Pupils slide gears and wheels onto square shafts and need something to stop them from moving along. One robot uses seventeen.

- The shaft is 3.175 mm square steel with 0.5 mm corner radii, so 4.08 mm across its corners.
- It must go on at any point along the shaft, be fixed there with a hex key, and come off again.
- The tightest place is 6.5 mm long, between a turning gear hub and a fixed bearing block. Elsewhere a fixed post leaves a radius of 8.4 mm free round the shaft. At a wheel, the end of the part sits 1.1 mm deep in a round recess in the hub, 13 mm across.
- A skidding wheel pushes along the shaft with about 11 N.
- Nothing may stick out that could catch a lead or a finger.
- The kit's set screw is 8-32 UNC, 3.175 mm long.
- 340,000 a year, indoors.

It has to grip a flat of the shaft, so I use a ring with one radial set screw. The bore is round, 4.3 mm, which passes the shaft's 4.08 mm corners in any position and needs only a drill.

The width of 6.35 mm fits the 6.5 mm gap with a little play, so the ring doesn't rub on both neighbours at once. The diameter is 11.1 mm, which goes into the wheel hub's 13 mm recess with room to spare. It leaves 3.4 mm of wall, about four turns of 8-32 thread, and the tightened screw ends 0.8 mm below the surface, where it can't catch anything.

At 340,000 a year it is a bar-lathe part: free-cutting steel, turned and bored, then cross-drilled and tapped in a jig and zinc plated. Both ends of the bore and both outer edges have 0.3 mm chamfers, so the ring slides on easily and has no sharp rim.

The model, in CadQuery:

```python
"""Shaft collar."""

import cadquery as cq

UNC_8 = 4.17
ROUND_BORE = 4.3
COLLAR_D = 11.1
COLLAR_W = 6.35
EDGE = 0.3  # chamfer of turned edges

collar = (
    cq.Workplane("XY")
    .circle(COLLAR_D / 2)
    .circle(ROUND_BORE / 2)
    .extrude(COLLAR_W)
    .edges("%CIRCLE")
    .chamfer(EDGE)
)

# 8-32 UNC
screw_hole = (
    cq.Workplane("YZ", origin=(0, 0, COLLAR_W / 2))
    .circle(UNC_8 / 2)
    .extrude(COLLAR_D)
)

result = collar.cut(screw_hole)
```
